This part forms a refrigerator chamber's floor, back, ceiling and the bulkhead behind its header. Coordinates: b back from the cabinet face, r right of centre, u up from the ground.

Inner faces: floor u474, back b705, ceiling u2005, bulkhead b50 down to the lintel at u1772. Floor and lintel end at b28, against a trim. Side walls stand at r±330, with flanges that lap behind floor, back and ceiling, but not behind the bulkhead.

Sleeves of 25 pass the back (r-270, u1900), bulkhead (r120, u1978) and floor (b687, r0). Tubes of 2.4 and 9.5 pass the back at r169, u1902 and u1942.

4.2 tapping screws: back r±76.5 at u540, 1130, 1720; ceiling r±188 at b577, 627, and r±210 at b100, 360, 620. Cable mounts need 6.2 ceiling holes: b120 r124, b110 r0, b260 r-180, b420 r-180. An M4 earth stud is welded under the ceiling at b255 r170.

The ceiling carries 7 kg. Foam backs everything. Wiped with ethanol. 2,000 yearly.

A single sheet makes all four walls, so spills meet no seam between floor and back, and foam cannot leak there. Separate panels would add a joint at every corner. The price is a blank about 3.1 m long with four bends, which laser and brake can make without a press tool. It is too long for a 3 m sheet or laser bed, so it needs sheet cut from coil and a 4 m laser.

DC01 steel 0.76 thick is enough. The foam supports it, and 7 kg over ten ceiling screws is 7 N each. It is powder coated after the side walls and the earth stud are welded on, with the stud's thread masked. The coat reaches the edges at the seams, but can't fill a 1 mm gap.

The sheet is 658 wide, 1 mm short of each side wall, so it fits between them, and floor, back and ceiling lie against their flanges. The bulkhead has no flange behind it, nor have the lintel and the front 21 mm of the floor. Left open, a gap 1 mm wide and 233 high at each edge of the bulkhead lets foam into the chamber. So after coating and before foaming, the seams along both side walls are filled over their whole length with neutral-cure silicone, which stands ethanol. It forms a 4 mm fillet on the chamber side and cures for a day. Even at 1 bar, foam pushes on the gap with only 0.1 N per mm of seam. That is 0.025 MPa on the fillet's 4 mm of side wall, and silicone holds over ten times as much. The 6.2 m of seam take about 55 ml. Tape on the chamber side closes the screw and cable mount holes and the gaps round the tubes until the foam has set. The model is of the bare sheet alone, without earth stud, sealant or tape. The bends have a 1 mm inner radius. At the lintel a short lip turns forward to meet the trim; the floor simply runs on to it.

Sleeve holes are 25.2, to centre the sleeves. The tubes get 5 and 11, with room for their joints' errors, and the tapping screws get 3.2.

The part in build123d (millimetres):

```python
"""Liner. The origin is on the ground under the middle of the cabinet's face; x points forward, so b is -x, while y is r and z is u."""

import math
from functools import cache
from build123d import *

DEPTH = 755
SKIN = 0.76
TRIM = 0.91
PANEL = 1.21
WALL = 50
DECK = 380
IN_Y, IN_X, IN_LOW, IN_TOP, LINTEL = 330, WALL - DEPTH, 474, 2005, 1772  # chamber; top of its opening
LINER_EDGE = -28
SLEEVE = 25
PORT, WIRE_WAY = (-270, 1900), (120, 1978)  # y and z of the access port and the header's wire sleeve
MAINS_WAY = (4, 9.5)
UNIT_Y = 22
STUB_Y = 147
COIL_X = -602
COIL_Z = 1922
TUBE_PITCH = 40
INLET_Z, OUTLET_Z = COIL_Z - TUBE_PITCH / 2, COIL_Z + TUBE_PITCH / 2
LINE_Y = UNIT_Y + STUB_Y
HOUSING_Y = 200
HOUSING_Z = 1835
HOUSING_KNEE = -480
HOUSING_SLOPE = 15
COVER_W = 135
HOSE_X = IN_X + 18
PILOT = 3.2
X = Vector(1, 0, 0)
Z = Vector(0, 0, 1)
SIDES = (-1, 1)
CUT = Mode.SUBTRACT


def facing(way, points):
    """Places whose z points that way."""
    return [Plane(p, x_dir=X if way.Z else Z.cross(way), z_dir=way).location for p in points]


SLOPE = Pos(HOUSING_KNEE, 0, HOUSING_Z) * Rot(Y=-HOUSING_SLOPE)
SLEEVES = facing(X, [(-DEPTH - 1, *PORT), (-WALL - 1, *WIRE_WAY)])
FLOOR_SLEEVE = Pos(HOSE_X, 0, DECK - 1)
COVER_SCREWS = facing(X, [(IN_X + SKIN, s * (COVER_W / 2 + 9), z) for s in SIDES for z in (540, 1130, 1720)])
COIL_SCREWS = facing(-Z, [(COIL_X + x * 25, s * (HOUSING_Y - 12), IN_TOP - PANEL) for s in SIDES for x in SIDES])
HOUSING_SCREWS = facing(-Z, [(x, s * (HOUSING_Y + 10), IN_TOP - TRIM) for s in SIDES for x in (-620, -360, -100)])
PUSH_MOUNTS = [*facing(-Z, [(x, y, IN_TOP) for x, y in [(-120, WIRE_WAY[0] + MAINS_WAY[0]), (-110, 0), (-260, -180), (-420, -180)]]), SLOPE * Pos(300, 0, TRIM)]


def pierce(places, d, reach=6):
    with Locations(*places):
        Cylinder(d / 2, 2 * reach, mode=CUT)


def rounded(points, radii):
    here = points[0]
    for before, corner, after, radius in zip(points, points[1:], points[2:], radii):
        back, on = (before - corner).normalized(), (after - corner).normalized()
        reach = radius / math.tan(math.radians(back.get_angle(on) / 2))
        Line(here, corner + back * reach)
        here = corner + on * reach
        TangentArc(corner + back * reach, here, tangent=-back)
    Line(here, points[-1])


def fold(plane, points, t, start, end):
    """Sheet t thick on the left of a bent line, from start to end along the plane's normal. Inner radius: t, 1 at least, 1.25 t in plate."""
    line, r = [Vector(p) for p in points], max(t, 1) if t < 3 else 1.25 * t
    left = [Z.cross(b - a).normalized() for a, b in zip(line, line[1:])]
    mitre = [left[0], *((m + n) / (1 + m.dot(n)) for m, n in zip(left, left[1:])), left[-1]]
    inward = [m.cross(n).Z > 0 for m, n in zip(left, left[1:])]
    other = [p + m * t for p, m in zip(line, mitre)]
    with BuildSketch(plane.offset(start)) as section:
        with BuildLine():
            rounded(line, [r + t * k for k in inward])
            rounded(other, [r + t * (not k) for k in inward])
            Line(line[0], other[0])
            Line(line[-1], other[-1])
        make_face()
    extrude(section.sketch, end - start, dir=plane.z_dir)


@cache
def make_liner():
    """Floor, back wall, ceiling and the bulkhead behind the header, in one sheet. Silicone seals its edges to the side walls before foaming."""
    with BuildPart() as liner:
        fold(Plane.XZ, [(LINER_EDGE, IN_LOW), (IN_X, IN_LOW), (IN_X, IN_TOP), (-WALL, IN_TOP), (-WALL, LINTEL), (LINER_EDGE, LINTEL)], SKIN, 1 - IN_Y, IN_Y - 1)
        pierce([*SLEEVES, FLOOR_SLEEVE], SLEEVE + 0.2, 2 * WALL)
        for z, d in ((INLET_Z, 5), (OUTLET_Z, 11)):
            pierce(facing(X, [(IN_X, LINE_Y, z)]), d)
        pierce(PUSH_MOUNTS[:-1], 6.2)
        pierce(COVER_SCREWS + COIL_SCREWS + HOUSING_SCREWS, PILOT)
    return liner.part


result = make_liner()
```
